I need a hub that joins a robot's driven wheel to its shaft. Use the shaft's shoulder as zero and measure outward, in mm.

The shaft has a 17 shoulder, then an 11.98 seat that runs to 19.5. Its end has an M5 thread, and a 15 washer goes under the screw. A 4 x 4 x 16 key with round ends sits from 1.75 to 17.75 and stands 1.5 proud of the seat.

The wheel's web lies between 9 and 17. It has a 22 centre hole and six 5.5 holes on a 56 circle, and its screws come from the outside, M5 x 16. On the shaft's side the web is flat out to a diameter of 70, where a rounded corner begins.

The drive peaks at 6.4 N m, and up to 180 N stands on the wheel. Expect water and grit. The wheel must come off with hand tools. We make 800 a year.

The hub needs a true bore, a face square to it and a spigot that centres the wheel, all of which a lathe gives. It is turned from 6061-T6 bar. The keyway is then broached and the flange tapped in a jig.

The flange is 9 mm thick, so its face meets the web, and the M5 x 16 screws get 8 mm of thread after the 8 mm web. Its 69 mm diameter stays just inside the web's 70 mm flat. A 21.95 mm spigot fits the web's hole.

The hub is 20 mm long on a 19.5 mm seat. The end washer therefore bears on the hub, not on the shaft, and clamps it to the shoulder.

The 4 mm keyway is cut 1.8 mm deep. At 6.4 N m the key pushes with 6.4/0.006 = 1,070 N on about 12 x 1.5 mm, or 59 MPa, which the aluminium stands easily.

The part in FreeCAD (millimetres):

```python
"""Wheel hub."""

import FreeCAD as App
import Part
from FreeCAD import Vector

EDGE = 0.5
HUB_SCREWS, HUB_SCREW_R = 6, 28
HUB_D, HUB_T, HUB_PILOT, HUB_L = 69, 9, 22, 20
SHAFT_END_D = 12
KEY_W = 4
KEY_RISE = 1.8


def half_section(corners, edge=EDGE):
    """The section of a round piece in XZ, anticlockwise through (diameter, z). Outside square corners are chamfered by edge, or by a third value."""
    points, spots = [], [Vector(c[0] / 2, 0, c[1]) for c in corners]
    for k, here in enumerate(spots):
        before = (here - spots[k - 1]).normalize()
        after = (spots[(k + 1) % len(spots)] - here).normalize()
        size = corners[k][2] if len(corners[k]) > 2 else edge
        if size and here.x > 0 and before.cross(after).y < -0.999:
            points += [here - before * size, here + after * size]
        else:
            points.append(here)
    return Part.Face(Part.makePolygon(points + [points[0]]))


pilot = HUB_PILOT - 0.05
section = half_section([(SHAFT_END_D, 0), (HUB_D, 0), (HUB_D, HUB_T), (pilot, HUB_T), (pilot, HUB_L), (SHAFT_END_D, HUB_L)])
hub = section.revolve(Vector(0, 0, 0), Vector(0, 0, 1), 360)

keyway = Part.makeBox(SHAFT_END_D / 2 + KEY_RISE, KEY_W, HUB_L, Vector(0, -KEY_W / 2, 0))
hub = hub.cut(keyway)

screw_hole = Part.makeCylinder(5 / 2, HUB_T + 2, Vector(HUB_SCREW_R, 0, -1))
for i in range(HUB_SCREWS):
    hub = hub.cut(screw_hole.rotated(Vector(0, 0, 0), Vector(0, 0, 1), i * 360 / HUB_SCREWS))

result = hub.removeSplitter()
Part.show(result)
```
